Five lines leave a moving slide through an open channel in its top, and a fixed guard sheet passes just above. The lines must be held down so that none can rise and rub.

- Channel: 44 mm wide and 6.5 mm deep, in aluminium.
- Fixing: two M3 threads in its floor, 18 mm to either side of the middle, 5.5 mm deep.
- Lines, from the channel's middle: a 5 mm cable at -11, and 4 mm air tubes at -4, 0.5, 5 and 9.5.
- The guard sheet passes 3.5 mm above the slide's top. Nothing should stand above that top.
- Room along the channel: 18 mm.
- The lines must not creep lengthwise, and the tubes must not be choked.
- Yearly need: 20.

Nothing may stand above the slide, so the keeper fills the channel's depth: a block 6.5 mm high, 43.6 mm long and 9 mm wide, with 0.2 mm of play at each end. The M3 heads lie in counterbores 3.2 mm deep and end 0.2 mm below the top.

Two grooves in the underside do the holding. The cable's is 4.8 mm deep for a 5 mm line, and the one shared by the four tubes is 3.8 mm deep for 4 mm. Each line is squeezed by 0.2 mm, enough to grip and far from closing a tube. Because the block seats on the channel's floor, overtightening cannot squeeze them further.

A 2 mm wall separates cable from tubes. Over the cable 1.7 mm of metal remains, which is why I choose 6061 rather than plastic. It is milled in two set-ups: outline and counterbores first, then the grooves from below.

The model, in OpenSCAD:

```openscad
// Line keeper.

$fn = 96;

CLEAR = 3.4;
COUNTERBORE = 6.5;
CHANNEL_W = 44;
CHANNEL_DEPTH = 6.5;
KEEPER_W = 9;
KEEPER_PAIR = [-18, 18];
KEEPER_SINK = 3.2;
SIGNAL_LANE = -11;  // from the channel's middle
TUBE_LANES = [-4, 0.5, 5, 9.5];
TUBE_D = 4;
SIGNAL_D = 5;
CLAMP_BITE = 0.2;
eps = 0.01;

// Middle, width and depth.
first = TUBE_LANES[0];
last = TUBE_LANES[len(TUBE_LANES) - 1];
keeper_grooves = [
    [SIGNAL_LANE, SIGNAL_D + 0.5, SIGNAL_D - CLAMP_BITE],
    [(first + last) / 2, last - first + TUBE_D + 0.5, TUBE_D - CLAMP_BITE]
];

module drilled(d, depth) {
    translate([0, 0, -depth])
        cylinder(d = d, h = depth + eps);
}

module counterbored(sink, depth) {
    drilled(CLEAR, depth);
    drilled(COUNTERBORE, sink);
}

module groove(width, depth) {
    translate([-KEEPER_W / 2 - eps, -width / 2, -eps])
        cube([KEEPER_W + 2 * eps, width, depth + eps]);
}

module keeper() {
    difference() {
        translate([-KEEPER_W / 2, -(CHANNEL_W - 0.4) / 2, 0])
            cube([KEEPER_W, CHANNEL_W - 0.4, CHANNEL_DEPTH]);
        for (g = keeper_grooves)
            translate([0, g[0], 0])
                groove(g[1], g[2]);
        for (y = KEEPER_PAIR)
            translate([0, y, CHANNEL_DEPTH])
                counterbored(KEEPER_SINK, CHANNEL_DEPTH + eps);
    }
}

keeper();
```
